This is the last pinion before the output wheel of a steering servo, together with whatever carries it. Heights are in mm from the output wheel's underside.

- Output wheel: 33 teeth, module 0.5, 20 degrees, shift -0.4, from 0 to 5.15, axes 10.75 apart.
- Driving wheel: hardened, 2.5 wide, from 5.55 to 8.05, fixed to this part and put on from above.
- Bushes, 3.0 bore: the upper from 8.15 to 10.45, the lower from -3.25 to -5.05.
- A separate gear, bore 3.01, turns freely about the same axis from -3.2 to -0.3 and must not climb.
- This gear and both bushes have a 0.3 lead-in at the mouth of the bore that faces the pinion.
- Ratio to the output 3.3:1; the output stalls at 3.9 N m for a second and gives 1.0 N m for good.
- About 400 rpm, greased.

A ratio of 3.3 gives ten teeth, and the pinion is then only 4.15 mm at its roots. A separate 3 mm pin would leave a rim of only 0.6 mm under a tooth load of about 470 N, so pinion and shaft are one piece of 16MnCr5: turned, hobbed, case-hardened and ground on both journals. A shift of +0.4 nearly removes undercut and matches the wheel's -0.4. The tips are shortened to 6.3 mm to keep a land.

The journals are 2.97 mm. At stall the lower bush pushes with about 280 N, 3.9 mm from the shoulder: 280 x 3.9 / 2.57 = 425 MPa, which the core bears. A 0.2 mm fillet eases each journal's root.

The top 2.5 mm of the teeth is turned down to 5.8 mm and left soft, as a stub to press into a matching toothed hole in the hard driving wheel. Below the teeth a 4 mm collar, 0.25 mm high, holds the free gear down. The gap between them is drawn as 0.05 mm, and grows to 0.2 mm at most, when the gear lies on the lower bush and the shaft has risen to the upper one. The collar is smaller than the tooth roots, so the hob passes over it.

The part in FreeCAD (millimetres):

```python
"""Pinion C, drawn upside down: z = 0 is the stub's end, 8.05 above the output wheel's underside, and +Z points down."""

import math
import FreeCAD as App
import Part
from FreeCAD import Vector

LEAD_IN = 0.3
NOSE_CHAMFER = 0.15
MODULE, TEETH, SHIFT, THINNER, TOPPED, PRESSURE = 0.5, 10, 0.4, 0.01, 0.1, 20
RUNNING_PLAY = 0.03
END_PLAY, CAP_PLAY, FACE_GAP = 0.05, 0.1, 0.4  # under each gear, between the cap and all that turns, between wheels that overlap
DECK_INSERT_BORE, DECK_INSERT_FLANGE = 3, 0.3
CAP_INSERT_FLANGE = 0.2
SHAFT_D, STUB_END, FAR_END, COLLAR = DECK_INSERT_BORE - RUNNING_PLAY, 2.4, 4.7, 0.25
COLLAR_D, JOURNAL_R = 4, 0.2
RECESS_Z, CEILING = 22.4, 34.3  # floor under the free gear, and roof of the gear room, both from the servo's base
WHEEL_A_W, WHEEL_B_W, WHEEL_C_W = 1, 1.4, 2.5
A_Z = RECESS_Z + DECK_INSERT_FLANGE + END_PLAY
B_Z = A_Z + WHEEL_A_W + FACE_GAP
OUTPUT_Z = B_Z + WHEEL_B_W + FACE_GAP
GEAR_TOP = CEILING - CAP_INSERT_FLANGE - CAP_PLAY
PINION_C_L = GEAR_TOP - OUTPUT_Z
STUB_D, STUB_LENGTH = 5.8, WHEEL_C_W


def tip_d():
    return MODULE * (TEETH + 2 + 2 * (SHIFT - TOPPED))


def root_d():
    return MODULE * (TEETH - 2.5 + 2 * SHIFT)


def flank(inner_d, outer_d):
    """(radius, half the tooth's angle) along an involute flank; it runs radially below the base circle."""
    involute = lambda a: math.tan(a) - a
    pressure, pitch_r = math.radians(PRESSURE), MODULE * TEETH / 2
    base_r = pitch_r * math.cos(pressure)
    thickness = MODULE * (math.pi / 2 + 2 * SHIFT * math.tan(pressure)) - THINNER
    start = max(base_r, inner_d / 2)
    radii = [inner_d / 2] * (start > inner_d / 2) + [start + (outer_d / 2 - start) * (k / 4) ** 1.5 for k in range(5)]
    return [(r, thickness / 2 / pitch_r + involute(pressure) - involute(math.acos(min(base_r / r, 1)))) for r in radii]


def polar(radius, angle):
    return Vector(radius * math.cos(angle), radius * math.sin(angle), 0)


def flank_edges(points):
    """The edges of one flank, from the root outwards."""
    curve = Part.BSplineCurve()
    curve.interpolate(points[-5:])
    if len(points) > 5:
        return [Part.LineSegment(points[0], points[1]).toShape(), curve.toShape()]
    return [curve.toShape()]


def toothed(inner_d, outer_d):
    """A toothed outline between two diameters, with a tooth on +X."""
    side, step = flank(inner_d, outer_d), 2 * math.pi / TEETH
    edges = []
    for k in range(TEETH):
        rising, falling = [[polar(r, k * step + hand * a) for r, a in side] for hand in (-1, 1)]
        edges += flank_edges(rising)
        edges.append(Part.Arc(rising[-1], polar(outer_d / 2, k * step), falling[-1]).toShape())
        edges += flank_edges(falling)[::-1]
        edges.append(Part.Arc(falling[0], polar(inner_d / 2, (k + 0.5) * step), polar(inner_d / 2, (k + 1) * step - side[0][1])).toShape())
    return Part.Face(Part.Wire(edges))


def tooth_gaps(length):
    """What the hob takes from a blank."""
    over = tip_d() + MODULE / 10
    teeth = toothed(root_d(), over).extrude(Vector(0, 0, length))
    return Part.makeCylinder(over / 2 + MODULE, length).cut(teeth)


def rings(shape, radius, *heights):
    """The circular edges of one radius at the given heights."""
    return [
        e for e in shape.Edges
        if isinstance(e.Curve, Part.Circle)
        and abs(e.Curve.Radius - radius) < 0.001
        and any(abs(e.CenterOfMass.z - z) < 0.001 for z in heights)
    ]


def pinion_blank(length):
    """Its stub stands on z = 0."""
    stub = Part.makeCylinder(STUB_D / 2, STUB_LENGTH)
    head = Part.makeCylinder(tip_d() / 2, length - STUB_LENGTH, Vector(0, 0, STUB_LENGTH))
    blank = stub.fuse(head).removeSplitter()
    blank = blank.makeChamfer(LEAD_IN, rings(blank, STUB_D / 2, 0))
    return blank.makeChamfer(NOSE_CHAMFER, rings(blank, tip_d() / 2, length))


length = PINION_C_L

shoulder = length + COLLAR
collar = Part.makeCylinder(COLLAR_D / 2, COLLAR, Vector(0, 0, length))
shaft = Part.makeCylinder(SHAFT_D / 2, STUB_END + shoulder + FAR_END, Vector(0, 0, -STUB_END))
part = pinion_blank(length).fuse(collar).fuse(shaft).removeSplitter()
part = part.makeFillet(JOURNAL_R, rings(part, SHAFT_D / 2, 0, shoulder))
part = part.makeChamfer(NOSE_CHAMFER, rings(part, SHAFT_D / 2, -STUB_END, shoulder + FAR_END))

# Half a tooth's turn puts the seams of the round faces in a gap, so that no tooth is split
part = part.rotated(Vector(0, 0, 0), Vector(0, 0, 1), 180 / TEETH)
result = part.cut(tooth_gaps(length))
Part.show(result)
```
